Each thigh of a small parachuting figure is a hollow plywood box that swings on a 5 mm axle. Design the wall that closes its top on the inner side and carries a bearing there.

All sizes count from the axle's centre, with the thigh hanging straight down. Front and back panels are 3 mm thick, with their inner faces 11 mm before and behind the axle. Each has a notch, open toward this wall, from 3.5 mm above to 7.5 mm below. The thigh's own inner wall begins 9 mm below.

The bearing is a flanged plastic bush, 7.06 mm outside, pressed in from the inner side. In a hard landing it brings about 40 N.

The torso's floor is 16 mm above the axle, and the thigh swings 90° forward and 30° back beneath it. 100 a year.

This wall meets two 3 mm panels in finger notches, so it is laser-cut from the same 3 mm plywood. The load is small: 40 N on 7 × 3 mm of bush seat is 1.9 MPa.

The body is 22 mm wide, to fill the space between the panels, and runs from 9 mm below the axle, where the next wall begins, to 11 mm above. That leaves 7.5 mm of wood over the bush. On each side a tab, 10.9 mm high and 3 mm long, enters the panel's notch and fixes the bearing's height before the glue sets.

The seat is reamed to 7 mm in a jig. The bush is 0.06 mm larger, so it holds by its press fit, and a laser-cut hole would be too rough to count on that.

The upper corners decide whether the thigh can swing. Rounded to 2 mm, they reach 14.7 mm from the axle and pass the floor with 1.3 mm to spare. Square ones would leave 0.4 mm.

The model, in OpenSCAD:

```openscad
// Inner hip cheek.

$fn = 96;

PLY = 3;
RUBBER = 2;
PLAY = 0.1;  // on each finger, tab and slot; the thicknesses above are set to each batch of sheet
HIP_DROP = 16;
THIGH_D = 2 * (HIP_DROP - RUBBER);  // swung right forward, the thigh's front lies flat on a rubber pad under the torso's floor
CROTCH = 9;
HIP_TABS = [-3.5, 7.5];  // start and end, measured down from the hip axis
INNER_CROWN = 11;
CROWN_R = 2;
HIP_BUSH_D = 7;

// The outline of a piece between the thigh's panels, from the height low up to its crown over the axle.
module hip_head(low) {
    half = THIGH_D / 2 - PLY;
    hull() {
        translate([-half, low])
            square([2 * half, INNER_CROWN - CROWN_R - low]);
        for (x = [-1, 1] * (half - CROWN_R))
            translate([x, INNER_CROWN - CROWN_R])
                circle(CROWN_R);
    }
}

// One bar across the head, its ends standing out as the tabs.
module tabs(start, end) {
    translate([0, -(start + end) / 2])
        square([THIGH_D, end - start - PLAY], center = true);
}

linear_extrude(PLY)
    difference() {
        union() {
            hip_head(-CROTCH);
            tabs(HIP_TABS[0], HIP_TABS[1]);
        }
        circle(d = HIP_BUSH_D);
    }
```
